- Braces the corner between a crate rack's leg and the rail across its end, against sideways pushes.
- Leg and rail are 30 mm square steel tube with 2 mm walls. The rail runs level over the leg's top, and the floor is 284 mm below its underside.
- Worst case: a full rack is shoved sideways over the floor, with 300 N at each foot.
- A robot drives in between the legs. Its side passes 79 mm from the leg's inner face, and it may be 20 mm off its line.
- Racks are knocked and dragged in daily hire.
- One at each corner, 800 a year.

The shove bends the corner with 300 N x 284 mm = 85 N m. A bare joint has only the leg's 30 mm width to resist it, which pulls on the weld with 2.8 kN. A triangle that reaches 52 mm along the rail widens the base to 82 mm, and the pull drops to about 1.0 kN.

The plate is 4 mm mild steel, twice the tube's wall, laser-cut and welded along the middle of both tubes. It runs 48 mm down the leg. The 52 mm reach leaves 27 mm to the robot's side, so a robot 20 mm off its line still passes.

Both tips are cut blunt, 2 mm wide, because a sharp point would burn away in the weld. The blank is flat and the same for all four corners.

The inner corner is cut off at 45 degrees, 6 mm along each edge, because the weld between leg and rail runs through it. With a square corner, the 3 mm bead would keep the plate from lying against both tubes: flush on the leg, it would stand 3 mm off the rail. The cut leaves 3 mm free beside the bead on each tube.

The part in FreeCAD (millimetres):

```python
"""Rack gusset, drawn flat.

The origin is where the leg's inner face meets the rail's underside; x runs along the rail, y points up.
"""

import FreeCAD as App
import Part
from FreeCAD import Vector

FRAME_T = 4
GUSSET = 48
CORNER_CUT = 6  # clears the weld between leg and rail


def pad(points, start, end):
    """Extrudes a closed outline between two heights above the XY plane."""
    corners = [Vector(x, y, start) for x, y in points]
    face = Part.Face(Part.makePolygon(corners + corners[:1]))
    return face.extrude(Vector(0, 0, end - start))


piece = pad([(CORNER_CUT, 0), (GUSSET + 4, 0), (GUSSET + 4, -2), (2, -GUSSET), (0, -GUSSET), (0, -CORNER_CUT)], -FRAME_T / 2, FRAME_T / 2)

result = piece
Part.show(result)
```
